In a vacuum lifter, each of these blocks connects two separate vacuum circuits. Each circuit comes from its tank by a G1/8 fitting on top, passes a pressure switch (G1/8, on the front, tank side) and a flange valve, and leaves at the bottom into a filter with a G1/8 stud and a head 36 mm square. The valve's base is 30 × 40 mm. From its centre, its two 4 mm ports lie 9 mm up and down, and its two M4 screws 11 mm across and 15 mm along, on a diagonal. The block is fixed to a steel tray with two M5 nuts, one above the other, 70 mm apart. It sees 80 kPa of vacuum and some damp air. With two per lifter, 120 are made yearly.

The block is milled from 25 mm flat bar in 6061-T6, 90 × 90 mm. At this volume cross-drilling beats any casting, and anodising resists the damp.

The circuits lie 45 mm apart, so the 36 mm filter heads clear each other by 9 mm. Each circuit is two blind bores on one line. The upper one runs 50 mm down from the top, the lower one 30 mm up from the bottom, and 10 mm of metal stays between their ends. The only way across is through the valve, whose two 4 mm ports break into the bores 4 mm before their ends. No drilling needs a plug.

The bores are the G1/8 core size all the way, so one drill makes both thread and passage. The switch port enters the upper bore from the front, so it reads the tank whatever the valve does.

The valve's M4 holes stop 13.5 mm above the back and pass beside the bores. Two 5.5 mm fixing holes run through on the centre line, between the circuits.

The model, in OpenSCAD:

```openscad
// Manifold, drawn lying on its back: y is up as mounted, z = 0 is the face on the tray, and z runs to the front.

$fn = 96;
eps = 0.01;

CLEAR_5 = 5.5;  // ISO 273 clearance hole
PORT_D = 9.73;
PORT_CORE = 8.8;
MANIFOLD_SIZE = [90, 90, 25];
STATION_X = 22.5;
MANIFOLD_SCREW_Y = 35;
VALVE_Y = -10;
VALVE_PORTS = 9;
VALVE_PORT_D = 4;
VALVE_SCREW_AT = [11, 15];
VALVE_TAPPED = 9;
VALVE_DRILLED = 11.5;
PORT_TAPPED = 8;
PORT_OVERRUN = 4;
SWITCH_Y = 27;
SIDES = [-1, 1];

STATIONS = [for (side = SIDES) side * STATION_X];
VALVE_SCREWS = [for (x = STATIONS, side = SIDES)
    [x + side * VALVE_SCREW_AT[0], VALVE_Y + side * VALVE_SCREW_AT[1]]];
TANK_DRILLED = MANIFOLD_SIZE[1] / 2 - VALVE_Y - VALVE_PORTS + PORT_OVERRUN;
OUTLET_DRILLED = MANIFOLD_SIZE[1] / 2 + VALVE_Y - VALVE_PORTS + PORT_OVERRUN;

// A tapped hole with its deeper core hole, going down from the origin.
module blind_thread(d, core, tapped, drilled) {
    translate([0, 0, -tapped]) cylinder(d = d, h = tapped + eps);
    translate([0, 0, -drilled]) cylinder(d = core, h = drilled + eps);
}

// Two circuits: each comes in from its tank at the top, passes its tank switch and its valve, and leaves at the bottom into its filter.
module manifold() {
    w = MANIFOLD_SIZE[0];
    h = MANIFOLD_SIZE[1];
    t = MANIFOLD_SIZE[2];
    difference() {
        translate([-w / 2, -h / 2, 0]) cube(MANIFOLD_SIZE);
        for (x = STATIONS) {
            translate([x, h / 2, t / 2]) rotate([-90, 0, 0])
                blind_thread(PORT_D, PORT_CORE, PORT_TAPPED, TANK_DRILLED);
            translate([x, -h / 2, t / 2]) rotate([90, 0, 0])
                blind_thread(PORT_D, PORT_CORE, PORT_TAPPED, OUTLET_DRILLED);
            for (side = SIDES)
                translate([x, VALVE_Y + side * VALVE_PORTS, t / 2])
                    cylinder(d = VALVE_PORT_D, h = t / 2 + eps);
            translate([x, SWITCH_Y, t])
                blind_thread(PORT_D, PORT_CORE, PORT_TAPPED, t / 2);
        }
        for (at = VALVE_SCREWS)
            translate([at[0], at[1], t])
                blind_thread(4, 3.3, VALVE_TAPPED, VALVE_DRILLED);
        for (side = SIDES)
            translate([0, side * MANIFOLD_SCREW_Y, -eps])
                cylinder(d = CLEAR_5, h = t + 2 * eps);
    }
}

manifold();
```
